This is the inner side of the fork that carries a prosthetic elbow; it supports one hinge bearing, while the other side takes the torque. Measure from the elbow axis and the plate's inner face. The upper arm has a flat seat with two M4 threads, 37.6 mm above the axis and 7 mm to each side. The sealed bearing, 25 × 32 × 4, ends 3.2 mm outside that face and its outer ring slides in. An encoder on the forearm reads a 6 × 2.5 mm magnet that must stand on the axis, its reading face 3.5 mm out. A 1.2 mm signal lead arrives on the centre line 39 mm up and has a 7 × 9.5 × 3 mm connector, which must lie under a close cover. From there the lead loops round the axis and enters the forearm through its hollow stub, 25 mm outside and 21 mm inside, which turns in the bearing and ends 3.5 mm outside the plate's inner face. Round the axis the cover leaves 6.6 mm of depth. The bearing carries about half of 230 N. We need 60 a year.

Bearing and magnet must share one axis, or the encoder reads a false angle. So both seats are in this plate and are cut in one milling set-up: 32.02 mm for the ring and 6.04 mm for the magnet. The ring stops on a shoulder of 29.6 mm bore.

The plate is 4 mm of 7075, round about the axis with a 20.5 mm radius, and runs up as a 26 mm wide tongue to two countersunk M4 holes. The signal lead needs an open middle to reach the stub, so the magnet hangs in a 9 mm wide arm that reaches in from the rim, 2.4 mm thick above the plate. The arm clears the end of the turning stub by 0.6 mm. Total depth is 6.4 mm, inside the 6.6 mm allowed.

The lead lies in a 3.2 mm slot through the tongue. The connector sinks into a pocket of 8 × 11 mm, 3.2 mm deep, 27 mm from the axis, so it stays below the outer face. All of it can be milled from two sides.

CAD program (FreeCAD, mm):

```python
"""Inner plate. z runs outward along the elbow axis, with the inner face at z = 31.5; -y points up the upper arm."""

import math
import FreeCAD as App
import Part
from FreeCAD import Vector

CLEARANCE = {2: 2.4, 2.5: 2.9, 3: 3.4, 4: 4.5}
SUNK_HEAD = {3: 6.72, 4: 8.96}  # ISO 10642
SLIDING = 0.02  # one ring of each bearing is pressed; the other slides home with this play, so that no press force passes the balls
SKIRT_TOP = 43
PLATE_IN, PLATE_T, PLATE_R, PLATE_W, PLATE_SCREW_HEIGHT = 31.5, 4, 20.5, 26, 37.6
PLATE_SCREWS = {-1: (0,), 1: (-7, 7)}
CABLE_HOLE_HEIGHT = 39
HINGE_BEARING = (25, 32, 4)
BEARING_SHOULDER_R = 14.8
STUB_LOW = 30.7
MAGNET = (6, 2.5)
MAGNET_FACE = 35
MAGNET_ARM, MAGNET_ARM_LOW, MAGNET_ARM_TOP = (15.5, -35, 9), 35.6, 37.9


def polar(radius, angle):
    return radius * math.cos(math.radians(angle)), radius * math.sin(math.radians(angle))


def face(curves):
    return Part.Face(Part.Wire([curve.toShape() for curve in curves]))


def stadium(start, end, width, z=0):
    start, end = Vector(start[0], start[1], z), Vector(end[0], end[1], z)
    along = (end - start).normalize() * (width / 2)
    across = Vector(-along.y, along.x, 0)
    return face([
        Part.LineSegment(start - across, end - across),
        Part.Arc(end - across, end + along, end + across),
        Part.LineSegment(end + across, start + across),
        Part.Arc(start + across, start - along, start - across),
    ])


def blind(diameter, depth, top):
    """A hole down z from the point top."""
    return Part.makeCylinder(diameter / 2, depth, top - Vector(0, 0, depth))


def sunk(size, depth, top):
    """A clearance hole with a countersink for ISO 10642."""
    head, hole = SUNK_HEAD[size] / 2, CLEARANCE[size] / 2
    cone = Part.makeCone(hole, head, head - hole, top - Vector(0, 0, head - hole))
    return blind(2 * hole, depth, top).fuse(cone)


def side_plate_outline(z):
    half, neck, corner = PLATE_W / 2, 6, 2

    def across(p):
        return Vector(-p.x, p.y, p.z)

    # corners at the top of the skirt
    low = Vector(half - corner, -SKIRT_TOP, z)
    low_mid = Vector(half - corner + corner * math.sqrt(0.5), -SKIRT_TOP + corner - corner * math.sqrt(0.5), z)
    side_low = Vector(half, -SKIRT_TOP + corner, z)

    # fillets between the skirt and the disc
    centre = Vector(half + neck, -math.sqrt((PLATE_R + neck) ** 2 - (half + neck) ** 2), 0)
    inward = centre * (-1 / (PLATE_R + neck))
    middle = (inward + Vector(-1, 0, 0)).normalize()
    lift = Vector(0, 0, z)
    side_high = Vector(half, centre.y, z)
    neck_mid = centre + middle * neck + lift
    touch = centre + inward * neck + lift

    return face([
        Part.LineSegment(across(low), low),
        Part.Arc(low, low_mid, side_low),
        Part.LineSegment(side_low, side_high),
        Part.Arc(side_high, neck_mid, touch),
        Part.Arc(touch, Vector(0, PLATE_R, z), across(touch)),
        Part.Arc(across(touch), across(neck_mid), across(side_high)),
        Part.LineSegment(across(side_high), across(side_low)),
        Part.Arc(across(side_low), across(low_mid), across(low)),
    ])


PLATE_HOLES = {side: [(x, -PLATE_SCREW_HEIGHT) for x in PLATE_SCREWS[side]] for side in (-1, 1)}
CABLE_SLOT = ((0, -CABLE_HOLE_HEIGHT + 0.5), (0, -20), 3.2)
LEAD_PLUG, LEAD_PLUG_HEIGHT, PLUG_POCKET_DEPTH = (7, 9.5, 3), 27, 3.2  # the electrodes' signal lead parts here, under the inner cover


def plug_pocket():
    width, length = LEAD_PLUG[0] + 1, LEAD_PLUG[1] + 1.5
    corner = Vector(-width / 2, -LEAD_PLUG_HEIGHT - length / 2, PLATE_IN + PLATE_T - PLUG_POCKET_DEPTH)
    pocket = Part.makeBox(width, length, PLUG_POCKET_DEPTH, corner)
    return pocket.makeFillet(1.5, [e for e in pocket.Edges if e.BoundBox.ZLength > 1])


def magnet_arm():
    length, angle, width = MAGNET_ARM
    return stadium((0, 0), polar(length, angle), width, PLATE_IN + PLATE_T)


plate = side_plate_outline(PLATE_IN).extrude(Vector(0, 0, PLATE_T))
plate = plate.fuse(magnet_arm().extrude(Vector(0, 0, MAGNET_ARM_TOP - PLATE_IN - PLATE_T))).removeSplitter()
for size, floor in ((HINGE_BEARING[1] + SLIDING, STUB_LOW + HINGE_BEARING[2]), (2 * BEARING_SHOULDER_R, MAGNET_ARM_LOW), (MAGNET[0] + 2 * SLIDING, MAGNET_FACE + MAGNET[1])):
    plate = plate.cut(blind(size, floor - PLATE_IN, Vector(0, 0, floor)))
for x, y in PLATE_HOLES[1]:
    plate = plate.cut(sunk(4, 6, Vector(x, y, PLATE_IN + PLATE_T)))
plate = plate.cut(stadium(*CABLE_SLOT).extrude(Vector(0, 0, 40)))
plate = plate.cut(plug_pocket())

result = plate.removeSplitter()
Part.show(result)
```
